This part joins a prosthetic leg to the carbon spring of its foot. The datum is where the leg's axis meets the spring's top; x is forward, z up.

- Leg receiver: sits on a dome of 26.5 mm spherical radius, whose flat top is at z = 26.6. Its rim sweeps 50 mm across, down to z = 19.
- Steel adapter: enters from below. Shank 20.55 mm; its foot, 26 × 21.5 × 5 mm with 9 mm corners, stops at z = 10.8.
- Spring: lies under a plane through the datum that falls 18 degrees forward. Along that plane, two M6 screws at -33, 14 mm apart, rise 7 mm above it, and a 4 mm dowel at -41 rises 4 mm.
- Rubber pad: back face through z = 5.2 at x = 0, falling 6.5 degrees forward; two 5.2 mm barbed pegs, 4 mm long, at x = 13, y = ±10.5.

Loads: 3,760 N down on the dome, and about 11 kN pull on the M6 screws together. Keep within 46 mm width. Wet use; 1,000 a year.

The dome, the sloping seat and the socket must hold their places to each other, so I mill them in one piece from 7075-T6 bar and anodise it against sweat and carbon. The dome's ring has about 930 mm², so 3,760 N gives only 4 MPa.

Behind the dome a trench at z = 18.5, 25.3 mm in radius, clears the receiver's rim. The socket is 20.5 mm, a press fit on the shank. A pocket below it leaves 0.1 mm a side round the adapter's foot, and so keeps the adapter from turning.

The M6 threads are blind, so no water enters from above: drilled 10.2 mm and tapped 8.7 for screws that enter 7. The dowel hole is a 4.1 mm slip fit. From 19 mm behind the datum the seat curves away at 250 mm radius, to spare the laminate a hard edge. A notch ahead of it drains the adapter. The pad's pegs get 5 mm holes, which their barbs grip. Overall width is 41 mm.

The model, in OpenSCAD:

```openscad
// Ankle housing.

$fn = 96;

WIDTH = 41;  // housing, and the spring where it is clamped
HALF = WIDTH / 2;
SEAT_SLOPE = 18;
// egg-shaped rear outline, in the seat frame
TAIL_TIP = -46.4;
TAIL_R = 17.5;
TAIL_FLANK_R = 69;
FAR = 200;  // reach of a cut through everything
KEEL_T = 6;
DOME_Z = 26.6;
DOME_R = 26.5;
DOME_FLAT_D = 25;
DOME_CENTRE_Z = DOME_Z - sqrt(pow(DOME_R, 2) - pow(DOME_FLAT_D / 2, 2));
// room for the receiver's rim at 7.5 degrees of tilt
TRENCH_Z = 18.5;
TRENCH_R = 25.3;
DOME_FOOT_R = sqrt(pow(DOME_R, 2) - pow(TRENCH_Z - DOME_CENTRE_Z, 2));
CREST_Z = 21.5;
CREST_BREAK = 0.4;
// line between the tail's two bevels, at the trench's level
CREASE_TIP = -42.5;
CREASE_R = 12.8;
CREASE_TURN = 56;
CREASE_FLANK = [45, -20.7];
CREASE_RUN = 40;
CREASE_LEDGE = 0.2;
BEVEL_DEPTH = 6;
// centre of the round nose; its underside at x = 0
NOSE_X = 1;
NOSE_Z = 5.2;
NOSE_SLOPE = 6.5;
GROOVE_Z = 12.2;
GROOVE_FLAT = 2.6;
GROOVE_R = 3;
GROOVE_DEPTH = 2.2;
NOTCH_X = -1.7;
NOTCH_Z = 6.5;
NOTCH_R = 3.7;
NOTCH_REAR_FLARE = 22;
NOTCH_FRONT_FLARE = 14;
NOTCH_REAR_R = 1.5;
NOTCH_FRONT_R = 3;
// the seat curves away ahead of the clamp; in overload the spring rolls onto it, which lengthens the clamp
RELIEF_X = -19;
RELIEF_R = 250;
SOCKET_D = 20.5;
SHANK_H = 15.8;
FOOT_L = 26;
FOOT_W = 21.5;
FOOT_R = 9;
FOOT_H = 5;
FOOT_PLAY = 0.2;
FOOT_Z = DOME_Z - SHANK_H - FOOT_H;
LEAD_IN = 0.3;
PEG_HOLE_D = 5;
PEG_H = 4;
PEG_END_GAP = 0.5;
FRONT_PEG_X = 13;
FRONT_PEG_Y = 10.5;
M6 = 6;
M6_TAP_DRILL = 5;
CLAMP_X = -33;
CLAMP_Y = 7;
// a bottoming tap, whose thread is full to 7.2
CLAMP_THREAD = 8.7;
CLAMP_DRILLED = 10.2;
DOWEL_SLIP_D = 4.1;
CLAMP_DOWEL_X = -41;
CLAMP_DOWEL_DEPTH = 5;
FRONT_PEG_Z = NOSE_Z - FRONT_PEG_X * tan(NOSE_SLOPE);

ARC_STEPS = 24;  // segments in each arc of a chain
eps = 0.01;

// A smooth chain of straights (length) and arcs ([radius, turn]).
function trace(at, heading, runs, i = 0) =
    i == len(runs) ? [at]
    : is_list(runs[i]) ?
        let (
            turn = runs[i][1],
            r = sign(turn) * runs[i][0],
            centre = at + r * [-sin(heading), cos(heading)],
            arc = [for (k = [0 : ARC_STEPS])
                let (a = heading + turn * k / ARC_STEPS)
                centre + r * [sin(a), -cos(a)]]
        )
        concat(
            [for (k = [0 : ARC_STEPS - 1]) arc[k]],
            trace(arc[ARC_STEPS], heading + turn, runs, i + 1)
        )
    : concat([at], trace(at + runs[i] * [cos(heading), sin(heading)], heading, runs, i + 1));

// The plan whose left edge is this chain, which starts on the x axis.
module symmetric(side) {
    polygon(concat(side, [for (i = [len(side) - 1 : -1 : 1]) [side[i][0], -side[i][1]]]));
}

// All that lies below this chain.
module below(edge) {
    polygon(concat(edge, [[edge[len(edge) - 1][0], -WIDTH], [edge[0][0], -WIDTH]]));
}

// Left edge of a rear end: a round tip, a flank, and the straight side up to front.
function egg(tip, tip_r, flank_r, front) =
    let (
        turn = asin((flank_r - HALF) / (flank_r - tip_r)),
        side_from = tip + tip_r + (flank_r - tip_r) * cos(turn)
    )
    trace([tip, 0], 90, [[tip_r, -turn], [flank_r, turn - 90], front - side_from]);

module tail_plan(front) {
    symmetric(egg(TAIL_TIP, TAIL_R, TAIL_FLANK_R, front));
}

// Left edge of the tail's bevel, so far outside the crease.
function crease(out = 0) =
    trace([CREASE_TIP - out, 0], 90,
        [[CREASE_R + out, -CREASE_TURN], [CREASE_FLANK[0] + out, CREASE_FLANK[1]], CREASE_RUN]);

// A bevel between two levels, on an upright base of the given depth.
module bevel(low_z, low_out, high_z, high_out, depth) {
    hull() {
        translate([0, 0, low_z - depth])
            linear_extrude(height = depth) symmetric(crease(low_out));
        translate([0, 0, high_z - eps])
            linear_extrude(height = eps) symmetric(crease(high_out));
    }
}

module nose_plan() {
    translate([NOSE_X, 0]) circle(HALF, $fn = 180);
    translate([TAIL_TIP - KEEL_T, -HALF]) square([NOSE_X - TAIL_TIP + KEEL_T, WIDTH]);
}

// Side view of all that is cut from under the housing: seat, relief, notch and nose.
module housing_underside() {
    seat = trace((TAIL_TIP - KEEL_T) * [cos(SEAT_SLOPE), -sin(SEAT_SLOPE)], -SEAT_SLOPE,
        [RELIEF_X - TAIL_TIP + KEEL_T, [RELIEF_R, WIDTH / RELIEF_R * 180 / PI]]);
    nose = trace([0, NOSE_Z], -NOSE_SLOPE, [WIDTH]);
    rear = [NOTCH_X, NOTCH_Z] + NOTCH_R * [-cos(NOTCH_REAR_FLARE), sin(NOTCH_REAR_FLARE)];
    notch_from = rear - HALF * [sin(NOTCH_REAR_FLARE), cos(NOTCH_REAR_FLARE)];
    notch = trace(notch_from, 90 - NOTCH_REAR_FLARE,
        [HALF, [NOTCH_R, NOTCH_REAR_FLARE + NOTCH_FRONT_FLARE - 180], HALF]);

    offset(r = -NOTCH_REAR_R) offset(delta = NOTCH_REAR_R) {
        below(seat);
        below(notch);
    }
    offset(r = -NOTCH_FRONT_R) offset(delta = NOTCH_FRONT_R) {
        below(nose);
        below(notch);
    }
}

// The adapter's foot, so much larger all round.
module foot_plan(out = 0) {
    offset(r = FOOT_R + out)
        square([FOOT_L - 2 * FOOT_R, FOOT_W - 2 * FOOT_R], center = true);
}

// Chamfer for the mouth of a hole, whose metal lies below z = 0.
module lead_in(d, size = LEAD_IN) {
    translate([0, 0, -2 * size])
        cylinder(h = 2 * size + eps, r1 = d / 2 - size, r2 = d / 2 + size + eps);
}

// Tail with its two bevels, and the ledge between them
module tail() {
    bevel(TRENCH_Z - BEVEL_DEPTH, BEVEL_DEPTH, TRENCH_Z, 0, TRENCH_Z);
    bevel(TRENCH_Z, -CREASE_LEDGE, CREST_Z, TRENCH_Z - CREST_Z - CREASE_LEDGE, eps);
}

// Trench round the dome
module trench() {
    rotate_extrude($fn = 180)
        polygon([
            [0, TRENCH_Z],
            [TRENCH_R, TRENCH_Z],
            [TRENCH_R, CREST_Z - CREST_BREAK],
            [TRENCH_R + 2 * CREST_BREAK, CREST_Z + CREST_BREAK],
            [0, CREST_Z + CREST_BREAK]
        ]);
}

module dome() {
    rotate_extrude($fn = 180)
        intersection() {
            translate([0, DOME_CENTRE_Z]) circle(DOME_R);
            square([DOME_FOOT_R, DOME_Z]);
        }
}

// Groove along both sides and round the nose
module groove_profile() {
    translate([HALF - GROOVE_DEPTH + 2 * GROOVE_R, 0])
        offset(r = GROOVE_R) square([2 * GROOVE_R, GROOVE_FLAT], center = true);
}

module groove() {
    translate([NOSE_X, 0, GROOVE_Z])
        rotate([0, 0, -90])
            rotate_extrude(angle = 180, $fn = 180) groove_profile();
    translate([TAIL_TIP, 0, GROOVE_Z])
        rotate([90, 0, 90])
            linear_extrude(height = NOSE_X - TAIL_TIP + eps) {
                groove_profile();
                mirror([1, 0]) groove_profile();
            }
}

// Socket for the adapter's shank, and pocket for its foot
module socket() {
    cylinder(h = DOME_Z + eps, d = SOCKET_D);
    translate([0, 0, DOME_Z]) lead_in(SOCKET_D);
    translate([0, 0, FOOT_Z + FOOT_H - DOME_Z])
        linear_extrude(height = DOME_Z) foot_plan(FOOT_PLAY / 2);
    translate([0, 0, FOOT_Z + FOOT_H]) rotate([180, 0, 0]) lead_in(SOCKET_D);
}

// Holes for the rubber pad's pegs
module peg_holes() {
    for (y = [-FRONT_PEG_Y, FRONT_PEG_Y])
        translate([FRONT_PEG_X, y, FRONT_PEG_Z + PEG_END_GAP - PEG_H])
            cylinder(h = 2 * PEG_H, d = PEG_HOLE_D);
}

// Blind M6 threads and the dowel hole in the seat
module clamp_holes() {
    rotate([0, SEAT_SLOPE, 0]) {
        for (y = [-CLAMP_Y, CLAMP_Y])
            translate([CLAMP_X, y, -eps]) {
                cylinder(h = CLAMP_THREAD + eps, d = M6);
                cylinder(h = CLAMP_DRILLED + eps, d = M6_TAP_DRILL);
            }
        translate([CLAMP_DOWEL_X, 0, -eps])
            cylinder(h = CLAMP_DOWEL_DEPTH + eps, d = DOWEL_SLIP_D);
        translate([CLAMP_DOWEL_X, 0, 0]) rotate([180, 0, 0]) lead_in(DOWEL_SLIP_D);
    }
}

module housing() {
    difference() {
        intersection() {
            union() {
                difference() {
                    tail();
                    trench();
                }
                dome();
            }
            // Walls: upright round the nose, square to the seat round the tail
            linear_extrude(height = 2 * FAR, center = true) nose_plan();
            rotate([0, SEAT_SLOPE, 0])
                linear_extrude(height = 2 * FAR, center = true) tail_plan(FAR);
        }
        groove();
        rotate([90, 0, 0])
            linear_extrude(height = 2 * WIDTH, center = true) housing_underside();
        socket();
        peg_holes();
        clamp_holes();
    }
}

housing();
```
